When a hand fuel pump is locked, this pin closes its 2 mm inlet hole against 0.48 MPa of diesel. From the face where a spring (4.2 mm bore, 5.8 mm outside) pushes it with 15 N, the edge of the hole lies 11.65 mm ahead, inside a 90 degree countersink, and a bush with a 4 mm bore spans 4 to 10 mm; the pin slides in a 6.3 mm pocket, and when the piston draws back the bush must catch it after 2 mm and lift it off. The hole can stand slightly off the pocket's axis, the pin may meet it at the end of each of 20,000 strokes, and 10,000 pins are needed a year.

Sealing on a small circle keeps the fuel's force low: 0.48 MPa on 2 mm is 1.5 N, against 15 N from the spring. A 60 degree cone bears on the hole's edge. Its flat tip is 1.2 mm wide, so it enters the hole easily and centres itself.

For that it must float. The 3.8 mm shank has 0.1 mm of room all round in the bush, and the 6 mm collar 0.15 mm in the pocket. The collar is 2 mm long, which leaves the 2 mm of travel before the bush catches it. Behind it a 3.9 mm tail, 3 mm long, keeps the spring central.

I turn the pin from 303 stainless bar, which resists water in the fuel and wears less than a brass seat. Cone, shank and collar are cut in one chucking, so the cone runs true to the shank.

CAD program (CadQuery, mm):

```python
"""Sealing pin. z = 0 is the collar's back, where the spring bears."""

from math import radians, tan
import cadquery as cq

BARREL_L = 105
RECESS_END = 9
OVERTRAVEL = 1.5
RETAINER_L = 6
NEEDLE_D, NEEDLE_TIP_D, NEEDLE_ANGLE, NEEDLE_GIVE = 3.8, 1.2, 60, 2  # sealing pin; it floats to find its seat
COLLAR_D, COLLAR_L, TAIL_D, TAIL_L = 6, 2, 3.9, 3
EDGE = 0.3
SOCKET_L = 12
NEEDLE_MOUTH = 2.3  # a 90 degree chamfer; the sealing pin bears on the edge between it and the reamed hole
PASSAGE_D = 2
HEAD_AT = RECESS_END + BARREL_L - SOCKET_L
FLOOR_AT = HEAD_AT + SOCKET_L
NOSE_AT = FLOOR_AT - OVERTRAVEL
COLLAR_AT = NOSE_AT - RETAINER_L - NEEDLE_GIVE - COLLAR_L
NEEDLE_SLOPE = tan(radians(NEEDLE_ANGLE / 2))
NEEDLE_L = FLOOR_AT + (NEEDLE_MOUTH - PASSAGE_D) / 2 + (PASSAGE_D - NEEDLE_TIP_D) / 2 / NEEDLE_SLOPE - COLLAR_AT
NEEDLE_CONE = (NEEDLE_D - NEEDLE_TIP_D) / 2 / NEEDLE_SLOPE


def half_section(*corners):
    """The sketch of a round piece, from corners (diameter, z)."""
    return cq.Workplane("XZ").polyline([(d / 2, z) for d, z in corners]).close()


pin = (
    half_section(
        (0, -TAIL_L), (TAIL_D, -TAIL_L), (TAIL_D, 0), (COLLAR_D, 0), (COLLAR_D, COLLAR_L), (NEEDLE_D, COLLAR_L),
        (NEEDLE_D, NEEDLE_L - NEEDLE_CONE), (NEEDLE_TIP_D, NEEDLE_L), (0, NEEDLE_L))
    .revolve(360, (0, 0, 0), (0, 1, 0))
    .faces("<Z").edges().chamfer(EDGE)
)

result = pin
```
